An oil tank is made of a U-shaped strip, closed by two flat walls. This is the wall that faces the machine's service hatch. Positions are from the middle of its lower edge; "front" is the suction end.

- The strip's profile is 680 mm long and 620 mm high outside, with lower corners of 13 mm radius.
- With 70 L in the tank, the oil stands about 490 mm up. A bought level glass, with hollow M10 bolts 127 mm apart, must show it. The bolts screw into DIN 929 weld nuts on the inside, whose collars, 12.5 mm across, sit in this wall's holes.
- A suction strainer, 70 mm across and 122 mm long, is screwed into the front end, 177.5 mm up. It must come out through this wall, and a hand must reach the floor for cleaning.
- A baffle 3 mm thick stands across the tank, with its rear face at the middle, from the floor to 423 mm up.
- A lid frame 36 mm wide will be welded round the opening.
- 40 a year.

The wall follows the strip's outside profile, so it lies on the strip's edges and is welded all round. It is laser cut from S235 sheet, 3.04 mm thick like a light tank's other walls; the head of oil is only half a metre.

The service opening is 348 × 208 mm with 15 mm corners. It is centred on the wall's length and 190 mm up, so it runs from 174 mm in front of the middle to 174 mm behind. The baffle crosses it, and leaves 171 mm in front and 174 mm behind. The strainer, 136 mm long with its thread, is unscrewed and drawn about 190 mm back; it then lies wholly between the opening's front edge and the baffle, and lifts out sideways. The lower edge is 86 mm up, which leaves room under the opening for the frame and its weld, and an arm still reaches the floor on both sides of the baffle.

An opening 120 mm further forward would be handier for the strainer, but would leave only 54 mm behind the baffle, too narrow for an arm, and the rear half of the floor would be out of reach. The price of the middle is a longer reach to the strainer, whose near end lies 36 mm in front of the opening.

Two 12.6 mm holes for the level glass are 431.5 and 558.5 mm up. Their middle, at 495 mm, is within 5 mm of the normal oil level. The holes take the 12.5 mm collars of the weld nuts; the usual 11 mm clearance hole for M10 would be 1.5 mm too small for them.

CAD program (CadQuery, mm):

```python
"""Tank outer wall."""

import cadquery as cq

T3 = 3.04
GLASS_HOLE_D = 12.6  # for the 12.5 collars of M10 weld nuts
SIDES = (1, -1)  # upper, lower
TANK_L = 680
TANK_H = 620
TANK_BEND = 10
TANK_LID = (420, 280)
TANK_LID_AT = (0, 190)  # in the middle, so that an arm passes on both sides of the baffle
TANK_RIM = 36
GLASS_AT = TANK_H - 125
GLASS_SPAN = 127

GLASS_HOLES = [(0, s * GLASS_SPAN / 2) for s in SIDES]


def tank_wall():
    return (
        cq.Workplane("XY")
        .box(TANK_L, TANK_H, T3, centered=(True, False, False))
        .edges("|Z")
        .edges("<Y")
        .fillet(TANK_BEND + T3)
    )


def tank_mouth(t, at=(0, 0)):
    return (
        cq.Workplane("XY", origin=(*at, 0))
        .rect(TANK_LID[0] - 2 * TANK_RIM, TANK_LID[1] - 2 * TANK_RIM)
        .extrude(t)
        .edges("|Z")
        .fillet(15)
    )


def make_tank_outer_wall():
    return (
        tank_wall()
        .faces(">Z")
        .workplane(origin=(0, GLASS_AT, T3))
        .pushPoints(GLASS_HOLES)
        .hole(GLASS_HOLE_D)  # level glass, 127 between its bolts
        .cut(tank_mouth(T3, TANK_LID_AT))
    )


result = make_tank_outer_wall()
```
